An air motor's rotor drives a bevel pinion through a loose acetal sleeve, 22 mm outside, with a 14 mm hexagon hole through it. Design the hub that screws on each shaft end and drives or is driven by that sleeve. Both ends take the same hub, so we need 1,000 a year.

The hub also clamps the shaft's ball bearing. Measure from that bearing's face: its inner ring is 12 mm inside and 17.1 mm outside, and the shaft's 3/8-24 UNF thread ends 10 mm out. The opposite bearing's face is 21 mm away. The sleeve is 17.4 mm long and floats midway between them.

Torque is 0.6 N m running and 1.3 N m at stall, both in the direction that tightens the thread. At each stop the sanding pad coasts on and drives the motor, which loosens the thread with up to about 1 N m. Speed reaches 17,850 rpm. The shafts may be slightly out of line.

The hub is a nut with a hexagon on it. I make it from 42CrMo4 bar: tapped, the hexagon milled on the bar's end, then parted off.

It is 10 mm long, so two hubs face each other with 1 mm between them and the thread is used to its end. The hexagon is 13.9 mm across flats. The 0.1 mm of play lets the sleeve take up a little misalignment, and the corners are turned down to 15.4 mm.

At stall the hexagon presses on half of each face: 1,300 / (6 × 3.3 × 8.2 × 2.2) = 3.6 MPa on average, which acetal carries.

A 17 mm flange, 1.5 mm thick, bears on the bearing's inner ring without touching its outer parts. It also keeps the floating sleeve in place, with 0.3 mm free at each end.

The hub must be tightened to 10 N m with a 14 mm spanner. That clamps the bearing with about 10 / (0.2 × 0.0095) = 5,300 N, and the 1 N m at each stop can't unscrew it.

The model, in CadQuery:

```python
"""Coupling."""

from math import cos, radians
import cadquery as cq

COUPLING_THREAD = (9.525, 25.4 / 24)  # 3/8-24 UNF
COUPLING_AF = 14
COUPLING_PLAY = 0.1
COUPLING_CORNERS = 15.4
COUPLING_L = 10
COUPLING_FLANGE = 1.5
COUPLING_FLANGE_D = 17

flange = (
    cq.Workplane("XY")
    .circle(COUPLING_FLANGE_D / 2)
    .extrude(COUPLING_FLANGE)
    .faces("<Z or >Z")
    .edges()
    .chamfer(0.3)
)

flats = (
    cq.Workplane("XY", origin=(0, 0, COUPLING_FLANGE))
    .polygon(6, (COUPLING_AF - COUPLING_PLAY) / cos(radians(30)))
    .extrude(COUPLING_L - COUPLING_FLANGE)
)

coupling = (
    cq.Workplane("XY", origin=(0, 0, COUPLING_FLANGE))
    .circle(COUPLING_CORNERS / 2)
    .extrude(COUPLING_L - COUPLING_FLANGE)
    .faces(">Z")
    .edges()
    .chamfer(0.8)
    .intersect(flats)
    .union(flange)
    .faces(">Z")
    .workplane(origin=(0, 0, COUPLING_L))
    .hole(COUPLING_THREAD[0])
)

result = coupling
```
